- A tray for a 120 g action camera on top of a racing quadcopter. It floats on rubber, 6.5 mm above the deck.
- Datum: centre of the four rubber dampers, x forward.
- Dampers at (±15.7, ±11.3). Each snaps into a 6 mm hole and grips a 1.5 mm plate.
- The pilot ties the camera down with a 16 mm strap that passes under the tray.
- A battery lies behind, from x = -23 backwards. The craft's nose is at x = 43, and the tray shouldn't stick out past it.
- A hard climb presses the camera down with 4.7 N.
- One per craft, 3,000 craft a year. Low weight counts.

The dampers fix the thickness at 1.5 mm, and the load is slight. Between the front and rear dampers the moment is 4.7 x 31.4 / 4 = 37 N mm. At the thinnest section about 17 mm of width remains, so the stress is near 6 MPa. Phenolic laminate, routed, is ample and lighter than glass-epoxy.

The tray runs from x = -20.3, short of the battery, to about x = 38, inside the nose. It is 38.4 mm wide only where the strap passes and narrower elsewhere. The strap slots are 17.6 x 2.2 mm at y = ±16.7 and lie between the front and rear dampers along x, so the strap passes under the tray and clears the rubber. That leaves 1.4 mm of laminate outside each slot.

Two windows in the middle and a bow-shaped one near the nose take out mass. Their inside corners have radii of at least 1.1 mm, so a 2 mm cutter can follow them.

CAD program (FreeCAD, mm):

```python
"""Camera platform. Here x counts from the craft's centre, so the brief's datum, the centre of the dampers, is at x = 46.3."""

import math

import FreeCAD as App
import Part
from FreeCAD import Vector

PLATE_T = 1.5
QUARTERS = [(1, 1), (1, -1), (-1, -1), (-1, 1)]
SIDES = (1, -1)
STRAP_L, STRAP_W = 17.6, 2.2
DAMPER_X, DAMPER_PITCH = 46.3, (31.4, 22.6)
DAMPERS = [(DAMPER_X + sx * DAMPER_PITCH[0] / 2, sy * DAMPER_PITCH[1] / 2) for sx, sy in QUARTERS]
PLATFORM_EDGE = [(84.8, 0, 30), (82.6, 12.8, 8), (66, 14.8, 10), (60.7, 16.5, 3), (57.6, 19.2, 1.5), (39.2, 19.2, 1.5), (36.6, 16.8, 1.1), (26, 16.8, 2)]
PLATFORM_WINDOW = [(41, 2.7, 1.1), (57.5, 2.7, 1.1), (55.5, 6.3, 1.1), (52, 7.5, 2), (48, 11.3, 1.1), (36.8, 7, 1.1), (41.5, 4.9, 0.3)]
PLATFORM_BOW = [(80.6, 0, 1.1), (71.8, 9.2, 1.1), (69.3, 7.8, 1.1)]
PLATFORM_STRAP = (48.4, 16.7)
DAMPER_HOLE_D = 6


def flipped(points, sx=1, sy=1):
    return [(sx * x, sy * y, *rest) for x, y, *rest in points]


def whole(half, sx=1, sy=-1):
    """Half an outline and its mirror image; corners on the mirror line count once."""
    return half + [c for c in flipped(half[::-1], sx, sy) if c not in half]


def plate(edges):
    return Part.Face(Part.Wire(edges)).extrude(Vector(0, 0, PLATE_T))


def profile(corners):
    """A polygon with each corner (x, y, radius) rounded."""
    points = [Vector(x, y, 0) for x, y, radius in corners]
    arcs = []
    for i, (x, y, radius) in enumerate(corners):
        corner = points[i]
        to_last = (points[i - 1] - corner).normalize()
        to_next = (points[(i + 1) % len(points)] - corner).normalize()
        half_angle = to_last.getAngle(to_next) / 2
        setback = radius / math.tan(half_angle)
        middle = (to_last + to_next).normalize() * (radius / math.sin(half_angle) - radius)
        arcs.append((corner + to_last * setback, corner + middle, corner + to_next * setback))
    edges = []
    for arc, following in zip(arcs, arcs[1:] + arcs[:1]):
        edges.append(Part.Arc(*arc).toShape())
        edges.append(Part.LineSegment(arc[2], following[0]).toShape())
    return edges


def slot(x, y, length, width):
    r = width / 2
    dx = length / 2 - r
    return [
        Part.LineSegment(Vector(x - dx, y - r, 0), Vector(x + dx, y - r, 0)).toShape(),
        Part.Arc(Vector(x + dx, y - r, 0), Vector(x + dx + r, y, 0), Vector(x + dx, y + r, 0)).toShape(),
        Part.LineSegment(Vector(x + dx, y + r, 0), Vector(x - dx, y + r, 0)).toShape(),
        Part.Arc(Vector(x - dx, y + r, 0), Vector(x - dx - r, y, 0), Vector(x - dx, y - r, 0)).toShape(),
    ]


platform = plate(profile(whole(PLATFORM_EDGE)))
cutouts = [plate(profile(whole(PLATFORM_BOW)))]
for side in SIDES:
    cutouts.append(plate(profile(flipped(PLATFORM_WINDOW, sy=side))))
for x, y in whole([PLATFORM_STRAP]):  # camera strap
    cutouts.append(plate(slot(x, y, STRAP_L, STRAP_W)))
for x, y in DAMPERS:
    cutouts.append(Part.makeCylinder(DAMPER_HOLE_D / 2, PLATE_T, Vector(x, y, 0)))

result = platform.cut(cutouts)
Part.show(result)
```
